Close the back of a welding positioner's hollow cradle. Sizes are in mm from the table's axis, x to the right and y up, seen from the front.

The box's outline is an octagon with corners at (±395, ±132) and (±148, ±305). Its 4 mm walls follow that outline. End plates fill x = −395 to −383 and 375 to 395, for y within ±106. A sleeve, 384 inside and 392 outside, lines the pipe passage.

With the box closed and the table on, two things must still come straight out to the rear. On the left, a drive unit with corners at (−379, 19), (−298, 181), (−212, 187), (−369, −125) and, rounded by 12, (−220, −145) and (−342, −154), coming within 203 of the axis. On the right, two brush holders, 66 across, at (320, ±80).

Bending at x = ±300 is 0.85 kN m, with the front plate's middle 103 mm away. Hands reach in. 100 a year.

The drive unit nearly fills the left wing, so the opening has to be as large as the box allows. Each window runs from radius 200 to a rim about 12 mm wide along the outline, between lines at 45° above and below the axis. The drive's corners clear it by about 3 mm. On the right the window stops at the end plate's inner face, x = 375, and passes the brush holders easily.

What remains still works as the rear flange of the box. At x = 300 two strips 12.5 mm wide are left in a 6 mm plate, 142 mm² in all with the rounded edge, and they slope at 35° to the pull: 0.85 kN m / 103 mm / cos 35° / 142 mm² = 71 MPa. Bending grows toward the table. The right-hand bearing is 498 from the axis, so at x = 241, where the strips begin to widen, it is 0.85 × (498 − 241) / (498 − 300) = 1.10 kN m, and the stress is 92 MPa. S235 yields at 235 MPa, so the strips hold without counting the walls.

The 384 bore matches the sleeve, so pipe meets no step. The outline has 12 mm corners and a 4 mm rounded rear edge. Window edges are broken by 0.4 for hands. It is laser-cut from S235, which welds easily, and the edges are then milled.

The part in CadQuery (millimetres):

```python
"""Cradle back."""

from math import cos, radians, sin, tan
import cadquery as cq

EDGE_BREAK = 0.4
CRADLE_HALF, CRADLE_KNEE, CRADLE_TOP, CRADLE_SLOPE = 395, 132, 305, 35
CRADLE_BORE = 384
BACK_T = 6
WALL_T = 4
WALL_R = 8
CHEEK_T = {-1: 12, 1: 20}  # thickness of the end plates, left and right
BACK_ROUND = 4
WINDOW_RIM, WINDOW_IN, WINDOW_ANGLE, WINDOW_R = 12, 200, 45, 10  # the whole rotation drive, and the brushes, come out through these
CRADLE_FLAT = CRADLE_HALF - (CRADLE_TOP - CRADLE_KNEE) / tan(radians(CRADLE_SLOPE))

CRADLE_CORNERS = [(CRADLE_HALF, CRADLE_KNEE), (CRADLE_FLAT, CRADLE_TOP), (-CRADLE_FLAT, CRADLE_TOP), (-CRADLE_HALF, CRADLE_KNEE)]


def cradle_window(side):
    slope, angle = radians(CRADLE_SLOPE), radians(WINDOW_ANGLE)
    rim = WINDOW_RIM + 0.5
    edge = CRADLE_HALF - max(CHEEK_T[side], rim)
    # distance from the centre to the window's sloping side
    reach = CRADLE_HALF * sin(slope) + CRADLE_KNEE * cos(slope) - rim
    knee = (reach - edge * sin(slope)) / cos(slope)
    far = reach / sin(slope + angle)
    return (
        cq.Workplane("XY")
        .moveTo(side * WINDOW_IN * cos(angle), -WINDOW_IN * sin(angle))
        .lineTo(side * far * cos(angle), -far * sin(angle))
        .lineTo(side * edge, -knee)
        .lineTo(side * edge, knee)
        .lineTo(side * far * cos(angle), far * sin(angle))
        .lineTo(side * WINDOW_IN * cos(angle), WINDOW_IN * sin(angle))
        .threePointArc((side * WINDOW_IN, 0), (side * WINDOW_IN * cos(angle), -WINDOW_IN * sin(angle)))
        .close()
        .extrude(BACK_T)
        .edges("|Z")
        .fillet(WINDOW_R)
    )


plate = (
    cq.Workplane("XY")
    .polyline(CRADLE_CORNERS + [(-x, -y) for x, y in CRADLE_CORNERS])
    .close()
    .extrude(BACK_T)
    .edges("|Z")
    .fillet(WALL_R + WALL_T)
    .faces("<Z")
    .edges()
    .fillet(BACK_ROUND)
    .faces(">Z")
    .workplane(origin=(0, 0, 0))
    .hole(CRADLE_BORE)
)
for side in (-1, 1):
    plate = plate.cut(cradle_window(side))

outer, inner = (
    [edge for wire in plate.faces(selector).val().innerWires() for edge in wire.Edges()]
    for selector in ("<Z", ">Z")
)
# the bore's inner edge lies in the sleeve's seam
plate = plate.newObject(outer + [e for e in inner if not e.IsClosed()]).chamfer(EDGE_BREAK)

result = plate
```
